Inside a sliding lock pad, this piece passes a coil spring's force to two ball bearings, 7 mm across and 2 mm wide, on one pin, while a lever turns between them. Measured from the pin's axis and the pad's mid-height, the bearings lie from 2.4 to 4.4 mm above and 2.0 to 4.0 mm below, and the lever, between 2.3 above and 1.9 below, reaches 4.66 mm behind the axis. The pad is 8 mm high with a window 7.1 mm wide, whose back wall is 7.8 mm behind the axis with 1.6 mm corner radii; the spring, 6 mm across, 10.4 mm free and 31.7 N/mm, seats 14.9 mm behind and must start at 54 N and reach 76 N. At least 1.5 mm of travel towards the wall is needed, with up to 190 N at its end; make 800 a year.

The starting force fixes the back face. 54 N shortens the spring by 1.7 mm to 8.7 mm, so the back stands 6.2 mm behind the axis and has 1.6 mm of travel to the wall.

The lever passes through the middle, so the piece is a fork: 7.8 mm high, with a 4.8 mm gap that starts 5 mm behind the axis, 0.34 mm clear of the lever. Each prong has a saddle of 3.5 mm radius that carries 1.5 mm of a bearing's width.

The web behind the gap is 1.2 mm thick. At full travel the spring gives 3.3 × 31.7 = 105 N. Counting only the web's narrowest 3.8 mm, that makes about 140 MPa across the 4.8 mm gap, which phosphor bronze bears well. Bronze also slides kindly on the steel pad.

The back corners are cut 1.6 × 1.3 mm. Without that they would meet the window's round corners before the back lay flat. It is milled, then tumbled.

The part in FreeCAD (millimetres):

```python
"""Spring support. A fork that straddles the lever, with a saddle for each bearing."""

import FreeCAD as App
import Part
from FreeCAD import Vector

ROLLER_D = 7
PAD_PLAY = 0.1
EAR_W = 10
FINE_R = 1.6
SUPPORT_T = 7.8
SUPPORT_GAP = 4.8
SUPPORT_BACK, SUPPORT_WEB, SUPPORT_HORN = 6.2, 1.2, 2  # back and horns from the pin's axis
SUPPORT_CHAMFER = (FINE_R, 1.3)  # across and along: it clears the window's round corners, so that the back bottoms flat
WINDOW_W = ROLLER_D + PAD_PLAY


def support_outline():
    x = (WINDOW_W - PAD_PLAY) / 2
    across, along = SUPPORT_CHAMFER
    points = [
        (-x + across, -SUPPORT_BACK),
        (x - across, -SUPPORT_BACK),
        (x, -SUPPORT_BACK + along),
        (x, -SUPPORT_HORN),
        (-x, -SUPPORT_HORN),
        (-x, -SUPPORT_BACK + along),
    ]
    points.append(points[0])
    return Part.Face(Part.makePolygon([Vector(px, py, -SUPPORT_T / 2) for px, py in points]))


support = support_outline().extrude(Vector(0, 0, SUPPORT_T))
roller = Part.makeCylinder(ROLLER_D / 2, SUPPORT_T + 2, Vector(0, 0, -SUPPORT_T / 2 - 1))
gap = Part.makeBox(
    EAR_W, SUPPORT_BACK, SUPPORT_GAP,
    Vector(-EAR_W / 2, SUPPORT_WEB - SUPPORT_BACK, -SUPPORT_GAP / 2),
)

result = support.cut(roller).cut(gap).removeSplitter()
Part.show(result)
```
